This part gathers the discharge of a pump's two chambers and houses their outlet balls. Datum: the pipe axis, midway between the chambers; x to the pipe end, z up.

Chamber outlets face up at x = ±148, z = −80. Round each, four M8 threads, 20 mm deep, lie at ±21 in x and ±45.5 in y. A seat with a rim 70 mm across and 7 thick straddles the joint, sealed by a 59 x 2 O-ring in its top face. On it rests a loose 44.45 mm ball, its centre 4.5 mm above the joint; the seat's cone stands at 35° to the axis. The ball must lift, let 4 mm solids pass, and drop back squarely.

A separate pipe flange has a socket tapering from 64.7 mm at x = 228.6 to 60.3 mm at x = 242.6.

Liquid: acids and waste water to 60 °C, at up to 8.4 bar in pulses. Make 5,000 a year.

The ball decides the inside. A lift of 10 mm opens 10 × sin 35° = 5.7 mm at the cone, enough for 4 mm solids. Four ribs guide the ball with about 1 mm to spare and then lean in at 45°, so they both stop it and centre it, while liquid passes between them.

I mould the part in glass-filled polypropylene, which takes the acids and lets walls of 4 to 4.5 mm hold the pressure: hoop stress in the tube is about 5 MPa, before the peaks at the branches. Pulses make a cycle test necessary.

The mould parts upright along the tube. One long core leaves by the pipe end, so the tube widens that way, and a slide from below cores both pads. The pads are 55 mm high; hollows between the screw columns keep the sections thin. M8 x 70 screws from above engage 15 mm. The pipe end is a taper for spin welding, with gussets behind it.

The model, in FreeCAD:

```python
"""Outlet manifold."""

import FreeCAD as App
import Part
from FreeCAD import Vector
from math import acos, cos, pi, radians, sin, sqrt, tan

O, Z = Vector(0, 0, 0), Vector(0, 0, 1)
DRAFT = 0.5
SLOPE = tan(radians(DRAFT))
WALL, RIB, DRY_WALL = 4.5, 3, 2.4
TOP_SEAM_Z = 414
OUTLET_Z = 494
PORT_X = 148
FLANGE_X = 254
FLANGE_T = 25.4
FLANGE_BACK_X = FLANGE_X - FLANGE_T
SOCKET, SCARF, MELT = 14, 2.2, 1.5
ELBOW_R, ELBOW_X, TUBE_END_X, GUSSET_H = 29, PORT_X + 5, FLANGE_BACK_X + SOCKET, 56
PAD_X, PAD_Y, PAD_R, BARREL_R, PAD_SCREWS = 61, 110, 9, 43.5, (42, 91)
TOP_PAD_H = 55
BLISTER_R = 22
BLISTER_Y = 20
COLUMN_R = 8.5
PAD_RIB_ANGLE = 19
BALL_D, BALL_LIFT, WELL_R = 44.45, 10, 29
SEAT_R = 35
SEAT_H = 7
SEAT_FLOAT = 0.5
SEAT_BORE = 34
SEAT_LIP_Z = -10
SEAT_ANGLE = 35
LAND_R = WELL_R + 4
BALL_Z = SEAT_LIP_Z - SEAT_BORE / 2 / tan(radians(SEAT_ANGLE)) + BALL_D / 2 / sin(radians(SEAT_ANGLE))
HAIR = 0.01  # least radius of a pocket's inward corners, which widen with the draft


def revolved(*points):
    """A round body about Z from its half section."""
    section = Part.Face(Part.makePolygon([Vector(r, 0, z) for r, z in points + points[:1]]))
    return Part.makeSolid(section.revolve(O, Z, 360))


def peg(start, way, d, length, draft=DRAFT):
    """A drafted round boss or cored hole, d across at its start."""
    return Part.makeCone(d / 2, d / 2 - length * tan(radians(draft)), length, start, way)


def drafted_rib(start, end, width, z, height):
    """A rib along X that widens upwards from z."""
    low, high = width / 2, width / 2 + height * SLOPE
    section = [(-low, z), (low, z), (high, z + height), (-high, z + height), (-low, z)]
    face = Part.Face(Part.makePolygon([Vector(start, y, h) for y, h in section]))
    return face.extrude(Vector(end - start, 0, 0))


def screw_places(z=0):
    x, y = PAD_SCREWS[0] / 2, PAD_SCREWS[1] / 2
    return [Vector(i * x, j * y, z) for i in (-1, 1) for j in (-1, 1)]


def polar(centre, r, angle):
    return centre + Vector(r * cos(angle), r * sin(angle), 0)


def pad_outline(inset=0, neck_r=0, shrink=0, z=0):
    """The face on which the manifold meets a chamber outlet; neck_r rounds the corners between barrel and sides."""
    x, y = PAD_X / 2 - inset + 0.2, PAD_Y / 2 - inset
    barrel_r, corner_r = BARREL_R - inset, PAD_R - inset
    side = radians(DRAFT)
    neck = side + acos((x * cos(side) + neck_r) / (barrel_r + neck_r))
    neck_centre = polar(O, barrel_r + neck_r, neck)
    corner_y = y - corner_r
    corner_centre = Vector(x - corner_r / cos(side) - corner_y * SLOPE, corner_y, 0)

    half = [polar(neck_centre, -neck_r - shrink, a) for a in (neck, (neck + side) / 2, side)]
    half += [polar(corner_centre, corner_r - shrink, a) for a in (side, (side + pi / 2) / 2, pi / 2)]
    half += [Vector(-p.x, p.y, 0) for p in reversed(half)]
    edges = []
    for turn in (1, -1):
        p = [Vector(turn * q.x, turn * q.y, z) for q in half]
        for i in (0, 3, 6, 9):
            if neck_r or i in (3, 6):
                edges.append(Part.Arc(p[i], p[i + 1], p[i + 2]).toShape())
            if i < 9:
                edges.append(Part.makeLine(p[i + 2], p[i + 3]))
        edges.append(Part.Arc(p[11], Vector(-turn * (barrel_r - shrink), 0, z), Vector(-p[0].x, -p[0].y, z)).toShape())
    return Part.Wire(edges)


def pad_pockets(depth):
    """Coring in a pad, round its well and the four columns that the screws clamp; ribs tie them together and centre the seat."""
    pockets = Part.makeLoft([pad_outline(RIB, HAIR), pad_outline(RIB, HAIR, depth * SLOPE, depth)], True, True)
    solid = [peg(O, Z, 2 * LAND_R, depth, -DRAFT)]
    solid += [peg(p, Z, 2 * COLUMN_R, depth, -DRAFT) for p in screw_places()]
    length = PAD_Y - PAD_R
    for angle in (-PAD_RIB_ANGLE, PAD_RIB_ANGLE, 90):
        solid.append(drafted_rib(-length / 2, length / 2, RIB - 1, 0, depth).rotated(O, Z, 90 + angle))
    return pockets.cut(solid)


def well(depth):
    """The bore behind a pad's face; half a seat floats in its mouth, and seals on the end of its wall."""
    mouth = SEAT_R + SEAT_FLOAT
    return revolved((0, 0), (mouth + 0.3, 0), (mouth, SEAT_H / 2), (WELL_R, SEAT_H / 2),
                    (WELL_R - (depth - SEAT_H / 2) * SLOPE, depth), (0, depth))


def guides(height):
    """Four ribs in a well that guide the ball and lean in to end its lift."""
    gap, stop = BALL_D / 2 + 0.8, BALL_Z + BALL_LIFT + BALL_D / sqrt(2)
    rib = drafted_rib(WELL_R - 19, WELL_R + 1, RIB - 0.4, SEAT_H / 2, height - SEAT_H / 2)
    ribs = Part.makeCompound([rib.rotated(O, Z, angle) for angle in (45, 135, 225, 315)])
    return ribs.cut(revolved((0, 0), (gap + 0.4, 0), (gap, stop - gap), (12, stop - 12), (11, height), (0, height)))


def blister(r, skirt=2):
    """A half ball on z = 0 with a drafted skirt under it."""
    ball = Part.makeSphere(r, O, Z, 0, 90, 360)
    return ball.fuse(Part.makeCone(r + skirt * SLOPE, r, skirt, Vector(0, 0, -skirt)))


def tube_r(x):
    return ELBOW_R + (x + ELBOW_X) * SLOPE  # the tube tapers with its core


def tube(inset=0):
    """A manifold's tube along X, from its elbow to the flange; with an inset, its bore."""
    body = blister(ELBOW_R - inset, ELBOW_X + TUBE_END_X + inset)
    return body.rotated(O, Vector(0, 1, 0), -90).translated(Vector(-ELBOW_X, 0, 0))


def riser(x, seam, pad_h, inset=0):
    """The branch from a pad's face up to the tube's axis; with an inset, the room inside it."""
    r, neck = WELL_R + WALL - inset, tube_r(x) - 0.4 - inset
    branch = revolved((0, 0), (r + 4, 0), (r + 3, pad_h - WALL - 1), (r, pad_h - 2), (neck, seam), (0, seam))
    if x < 0:
        branch = branch.fuse(peg(Vector(PORT_X - ELBOW_X, 0, seam), Vector(0, 0, -1), 2 * neck - 1,
                                 seam - pad_h + WALL, -DRAFT))
    return branch


def blisters(pad_h, inset=0):
    return [blister(BLISTER_R - inset, 2 + inset).translated(Vector(0, y, pad_h)) for y in (-BLISTER_Y, BLISTER_Y)]


def manifold_body(seam, pad_h, pad):
    """The tube with two pads, whose faces lie seam below it, and a taper for the flange's weld."""
    r = tube_r(FLANGE_BACK_X)
    scarf = revolved((r + SCARF, -SOCKET), (r + SCARF, 2 * SOCKET), (r - 2 * SCARF, 2 * SOCKET))
    scarf = scarf.rotated(O, Vector(0, 1, 0), 90).translated(Vector(FLANGE_BACK_X, 0, 0))
    parts = [part.translated(Vector(x, 0, -seam)) for x in (-PORT_X, PORT_X) for part in (pad, riser(x, seam, pad_h))]
    return tube().cut(scarf).fuse(parts).removeSplitter()


def manifold_port(x, seam, pad_h):
    """All that is hollow in one pad of a manifold."""
    coring = Part.makeBox(PAD_Y, PAD_Y, pad_h - DRY_WALL, Vector(-PAD_Y / 2, -PAD_Y / 2, 0))
    coring = coring.fuse(blisters(pad_h, DRY_WALL))
    coring = coring.common(pad_pockets(seam - WALL))
    coring = coring.cut(tube().translated(Vector(-x, 0, seam)))

    room = riser(x, seam, pad_h, WALL)
    room = room.fuse(blisters(pad_h, WALL) + [Part.makeCylinder(BARREL_R, SEAT_H)])
    room = room.common(well(seam))
    room = room.cut(guides(seam))
    holes = [peg(p, Vector(0, 0, -1), 9.5, pad_h + 1, -DRAFT) for p in screw_places(pad_h + 1)]
    room = room.fuse([coring] + holes)
    return room.translated(Vector(x, 0, -seam))


seam, r = OUTLET_Z - TOP_SEAM_Z, tube_r(FLANGE_BACK_X)

# its top is drafted both ways from the parting
level_y = (PAD_SCREWS[1] - COLUMN_R) / 2
ridge, eave = TOP_PAD_H + level_y * SLOPE, TOP_PAD_H - (PAD_Y - level_y) * SLOPE
roof = [(-PAD_Y, 0), (PAD_Y, 0), (PAD_Y, eave), (0, ridge), (-PAD_Y, eave), (-PAD_Y, 0)]
roof = Part.Face(Part.makePolygon([Vector(-PAD_Y, y, z) for y, z in roof])).extrude(Vector(2 * PAD_Y, 0, 0))
pad = Part.Face(pad_outline()).extrude(Vector(0, 0, TOP_PAD_H + 1)).common(roof)
pad = pad.fuse(blisters(TOP_PAD_H)).removeSplitter()

weld_x = FLANGE_BACK_X - MELT
length = FLANGE_BACK_X - PORT_X - BARREL_R
gusset = Part.makeBox(length, RIB, GUSSET_H / 2, Vector(weld_x - length, -RIB / 2, -GUSSET_H))
web = [(0, -r - 10), (0, r + 10), (-14, r - 2), (-14, 2 - r), (0, -r - 10)]
web = Part.Face(Part.makePolygon([Vector(weld_x + x, y, -RIB / 2) for x, y in web])).extrude(Vector(0, 0, RIB))

outlet = manifold_body(seam, TOP_PAD_H, pad).fuse([gusset, web]).removeSplitter()
outlet = outlet.cut(tube(WALL))
for x in (-PORT_X, PORT_X):
    outlet = outlet.cut(manifold_port(x, seam, TOP_PAD_H))

result = outlet.removeSplitter()
Part.show(result)
```
